Refrigerant at up to 26 bar crosses a finned coil and comes back through this U-shaped tube, which is threaded in from one end and must then grip the fins tightly enough to pass heat to them. The two passages are 25 mm apart and lead through holes of 8.2 ±0.05 mm in an end plate 1.2 mm thick, 392 mm of aluminium fins and a second such plate, with 394 mm between the plates. At the open ends other tubes of 7.94 mm outside diameter are brazed on, and there 29.8 mm is free outside the plate for this part and a connecting bend together; at the closed end 23.8 mm is free, and 48 in each unit make 96,000 a year.

It has to slide in loose and end up tight, so it starts as plain 7.94 x 0.4 mm copper tube, with 0.26 mm of play in the holes. Once it is threaded through, a bullet expands the legs to 8.3 mm. Even the widest hole, 8.25 mm, is then gripped.

The U has a centreline radius of 12.5 mm, set by the 25 mm spacing. With so thin a wall it is bent on a mandrel, or it would flatten.

The legs are 407 mm long and stand 8.8 mm out of the plate. That is room for a belled socket 7 mm deep with a bore of 8.05 mm, which leaves the braze a gap of about 0.05 mm and saves a separate coupling.

At 26 bar the sockets carry 2.6 x 8.05 / (2 x 0.36) = 29 MPa. The outside of the bend, thinned to about 0.30 mm, carries 31 MPa, a seventh of annealed copper's tensile strength.

CAD program (CadQuery, mm):

```python
"""Hairpin. It is laced through the coil as plain tube; then its legs are expanded into fins and end plates, and its mouths are belled."""

import cadquery as cq

TUBE_D, TUBE_WALL = 7.94, 0.4  # 5/16 inch
EXPANDED_D, EXPANDED_WALL = 8.3, 0.38  # the legs, once a bullet has been pushed through them
BELL_BORE, BELL_WALL, BELL_DEPTH, BELL_CONE = 8.05, 0.36, 7, 1.5  # the brazing socket at each mouth
TUBE_PITCH = 25
HAIRPIN_LEG = 407


def turned(*outline):
    """A round piece about z, from the (radius, z) corners of its section."""
    return cq.Workplane("XZ").polyline(outline).close().revolve(360, (0, 0, 0), (0, 1, 0))


stations = [(BELL_BORE / 2 + BELL_WALL, BELL_WALL, z) for z in (0, BELL_DEPTH)]
stations += [(EXPANDED_D / 2, EXPANDED_WALL, z) for z in (BELL_DEPTH + BELL_CONE, HAIRPIN_LEG - BELL_CONE)] + [(TUBE_D / 2, TUBE_WALL, HAIRPIN_LEG)]
leg = turned(*[(r, z) for r, _, z in stations], *[(r - wall, z) for r, wall, z in reversed(stations)])

result = (
    cq.Workplane("XY", origin=(0, 0, HAIRPIN_LEG))
    .moveTo(-TUBE_PITCH / 2, 0)
    .circle(TUBE_D / 2)
    .circle(TUBE_D / 2 - TUBE_WALL)
    .revolve(180, (0, 0, 0), (0, 1, 0))
    .union(leg.translate((-TUBE_PITCH / 2, 0, 0)))
    .union(leg.translate((TUBE_PITCH / 2, 0, 0)))
)
```
